Design one bearing for three places in an artificial hand: the fingers' middle joints, the thumb's hinge, and the front ends of six worms. Yearly need: 1,920.

- Shaft in all places: hardened steel, 2.5 mm.
- Seat in all places: a 4.1 mm bore in aluminium.
- At the hinges, the seat's mouth has a recess 5.3 mm across and 0.4 mm deep. Below the recess floor 1.55 mm of depth is free. The aluminium must not rub on the cheek beside it.
- At the worms, a 3.7 mm shoulder runs against the bearing's face; 2 mm of shaft is available from there.
- Worst side load: 340 N per bearing, at the thumb's hinge with the thumb locked.
- Worst thrust: 184 N from a worm.
- Slow or intermittent turning; splashes may reach it.

With 0.8 mm between shaft and seat, a rolling bearing won't fit. A flanged plain bush does, and its flange serves as thrust face in all three places. Phosphor bronze runs against hardened steel and tolerates splashes; the piece is turned complete.

The bore is turned to 2.53 mm. Pressing the bush in closes it by about 0.01 mm, which leaves 0.02 mm of play, enough for slow turning. The outside is 4.12 mm, a 0.02 mm press fit, with a tapered lead-in. The body is 1.5 mm long, within the 1.55 mm available.

The flange is 5.1 mm across and 0.5 mm thick. In the 0.4 mm recess it stands 0.1 mm proud, so bronze touches the cheek and aluminium doesn't. Body and flange together give 2 mm of bearing length: 340 / (2.5 × 2) = 68 MPa at the locked thumb. A worm's shoulder bears on 5.7 mm² of flange: 184 / 5.7 = 32 MPa.

The model, in CadQuery:

```python
"""Pivot bush."""

import cadquery as cq

RUN = 0.03  # play of the shaft in the bore, before the bush is pressed in
BUSH_PRESS = 0.02
LEAD_IN = 0.3
PIN_D = 2.5
PIVOT_BUSH = (PIN_D, 4.1, 1.5, 5.1, 0.5)


def turned(profile):
    """A solid of revolution about z from (diameter, z) points."""
    return (
        cq.Workplane("XZ")
        .polyline([(d / 2, z) for d, z in profile])
        .close()
        .revolve(360, (0, 0, 0), (0, 1, 0))
    )


def bush_seat(outside, length):
    return [(outside - 0.3, length), (outside + BUSH_PRESS, length - LEAD_IN), (outside + BUSH_PRESS, 0)]


def bush_profile(sizes):
    _, outside, length, flange, thick = sizes
    return [*bush_seat(outside, length), (flange, 0), (flange, -thick)]


sizes = PIVOT_BUSH

result = turned([(sizes[0] + RUN, sizes[2]), *bush_profile(sizes), (sizes[0] + RUN, -sizes[4])])
```
